Behind the back pad of a reclining traction chair stand two upright steel spars. Their inner faces are 250 mm apart and their outer faces 350 mm. The pad is to be carried 30 mm ahead of the spars' front faces by two of these parts, one at each row of its fixings. A row has two M6 nuts in a 12 mm board, 55 mm either side of the centre line, and the screws come from behind. Flat on their back, a 159 kg patient may for a moment put their whole weight, 1,560 N, on one part. The yearly need is 120.

The pad needs a straight, stiff support at a set distance, and square bar gives that with two saw cuts. I use solid 30 × 30 mm S235, 350 mm long, laid across the spars' fronts to their outer faces and welded there.

Two 6.6 mm holes, 110 mm apart, run right through for M6 × 40 screws. A solid bar takes their tightening without being squeezed, as a thin tube would be.

If the whole 1,560 N lands in the middle of the 250 mm gap, the moment is 1,560 × 250 / 4 = 97 N m. On a modulus of 4,500 mm³ that makes 22 MPa. The holes lie nearer the spars, where the moment is smaller. A lighter section would be strong enough, but the pad's distance already asks for 30 mm.

The part in CadQuery (millimetres):

```python
"""Pad bar."""

import cadquery as cq

CLEAR = {3: 3.4, 4: 4.5, 5: 5.5, 6: 6.6, 8: 9, 10: 11, 12: 13.5}
SPAR = (100, 50, 5)
SPAR_Y = 150
SPAR_OUT = SPAR_Y + SPAR[1] / 2
BAR = 30
PAD_BARS = (45, 400)
BACK_V = sum(PAD_BARS) / 2
PADS = {
    "back": ([(-80, -173), (80, -173), (80, 130), (10, 228), (-10, 228), (-80, 130)], 55, 70, 30, [(y, v - BACK_V) for y in (-55, 55) for v in PAD_BARS]),
    "shoulder": ([(-62, -25), (62, -25), (62, 25), (-62, 25)], 50, 84, 36, [(y, v) for y in (-62, 62) for v in (-30, 30)]),
    "head": ([(-22, -70), (22, -70), (22, 70), (-22, 70)], 50, 48, 24, [(0, -65), (-24, 65), (24, 65)]),
    "arm": ([(-28, -100), (28, -100), (28, 100), (-28, 100)], 24, 44, 16, [(u, v) for u in (-18, 18) for v in (-80, 45)]),
    "underarm": ([(-44, -3), (44, -3), (44, 3), (-44, 3)], 26, 62, 20, [(u, 0) for u in (-40, 40)]),
}

bar = (
    cq.Workplane("XY")
    .box(BAR, BAR, 2 * SPAR_OUT)
    .faces(">X")
    .workplane(origin=(0, 0, 0))
    .pushPoints([(0, y) for y in {y for y, _ in PADS["back"][4]}])
    .hole(CLEAR[6])
)

result = bar
```
